Needed: the left-handed propeller of a small ducted thruster for an underwater vehicle, 80 a year. Seen from behind, it turns anticlockwise to push forward.

Positions are along the shaft from a plane 19 mm behind the duct's front edge, positive forward.
- Duct bore: 70 mm.
- It slips over a motor bell 31 mm across from z = 3 back to -9, tapering to 23 mm at its end face, z = -16.
- The end face has two M2.5 threads on radius 9 and, a quarter turn from them, two 4 mm water vents that must stay open.
- Fixed hub ahead: 34 mm across, starts at z = 6.
- Tail cone behind: 34 mm across, seats at z = -19, with a 10 mm spigot 2 mm long.
- Duty: 19 N of thrust ahead at 3,300 rpm from 0.18 N m, less astern, in silty fresh or salt water.

Between the 34 mm hub and the 70 mm duct, 19 N needs a jet of about 2.5 m/s. A pitch of 65 mm advances 3.6 m/s at 3,300 rpm, which leaves room for slip. Three blades reach radius 34, so 1 mm is left at the tips for silt and printing error. They are about 2.6 mm thick at the hub and 1.7 at the tip. Each carries 6.3 N, under 3 MPa at the hub. Their section is the same at both edges, since the thruster also runs backward.

The hub is 34 mm across, flush with both cones, and ends 1 mm short of the fixed one. Its bore follows the bell's taper, leaving a 1.35 mm wall and a 3 mm end wall. That wall has two screw holes, two vents and a hole for the cone's spigot.

Powder-printed PA12 needs no tool and gives the twisted blades in one piece.

The model, in build123d:

```python
"""Left propeller."""

import math
from build123d import *

SIDES = (1, -1)
UP = (Align.CENTER, Align.CENTER, Align.MIN)
CLEAR = {2: 2.4, 2.5: 2.9, 3: 3.4, 4: 4.5, 5: 5.5, 6: 6.6}  # clearance holes, ISO 273
DUCT_HALF = 19
HUB_D = 34
HUB_REAR = 6
PRINT_PLAY = 0.25  # a side, between printed faces
STACK = (-9, 3)
BELL_D = 31
BELL_END = -16
BELL_SCREW_R = 9
BELL_VENT_D = 4
BELL_BACK = 23  # the wall round the magnets carries their flux; behind them the bell tapers to this diameter
PROPELLER_BORE = [(BELL_BACK + 1, BELL_END), (BELL_D + 0.3, STACK[0] - 1), (BELL_D + 0.3, HUB_REAR)]  # clear of the bell's cone
BLADES, BLADE_R, BLADE_Z, BLADE_PITCH = 3, 34, -7, 65  # count and pitch
BLADE_SECTIONS = [(13, 20, 2.8), (25, 28, 2.2), (35, 24, 1.6)]  # radius, chord, thickness
TAIL_SPIGOT = 10


def chamfered(corners, side=-1):
    """Corners (diameter, z, chamfer) as points (diameter, z); the end faces run toward the axis (side -1) or away from it."""
    path = [(corners[0][0] + side, corners[0][1]), *corners, (corners[-1][0] + side, corners[-1][1])]
    points = []
    for before, (d, z, *size), after in zip(path, path[1:], path[2:]):
        for other in (before, after) if size else ():
            run = math.hypot((other[0] - d) / 2, other[1] - z)
            points.append((d + (other[0] - d) * size[0] / run, z + (other[1] - z) * size[0] / run))
        if not size:
            points.append((d, z))
    return points


def half_section(outside, inside=None):
    """The half section of a turned piece, in the XZ plane."""
    points = chamfered(outside) + (chamfered(inside, 1) if inside else [(0, outside[-1][1]), (0, outside[0][1])])
    with BuildSketch(Plane.XZ, mode=Mode.PRIVATE) as sketch:
        Polygon(*[(d / 2, z) for d, z in points], align=None)
    return sketch.sketch


BELL_SCREWS = [(s * BELL_SCREW_R, 0) for s in SIDES]
BELL_VENTS = [(0, s * BELL_SCREW_R) for s in SIDES]


def make_right_propeller():
    with BuildPart() as propeller:
        with BuildPart(mode=Mode.PRIVATE) as blade:
            for radius, chord, thick in BLADE_SECTIONS:
                with BuildSketch(Plane((radius, 0, BLADE_Z), x_dir=(0, 1, 0), z_dir=(1, 0, 0))):
                    SlotOverall(chord, thick, rotation=math.degrees(math.atan2(BLADE_PITCH, 2 * math.pi * radius)))
            loft()
            Cylinder(BLADE_R, 2 * DUCT_HALF, rotation=(0, 0, 180), mode=Mode.INTERSECT)
        with Locations((0, 0, -DUCT_HALF)):
            Cylinder(HUB_D / 2, DUCT_HALF + HUB_REAR - 1, rotation=(0, 0, 60), align=UP)
        with PolarLocations(0, BLADES):
            add(blade.part)
        revolve(half_section(PROPELLER_BORE), Axis.Z, mode=Mode.SUBTRACT)
        Hole(TAIL_SPIGOT / 2 + PRINT_PLAY)
        with Locations(*BELL_SCREWS):
            Hole(CLEAR[2.5] / 2)
        with Locations(*BELL_VENTS):
            Hole(BELL_VENT_D / 2)
    return propeller.part


with BuildPart() as propeller:
    add(mirror(make_right_propeller(), Plane.XZ, mode=Mode.PRIVATE))

result = propeller.part
```
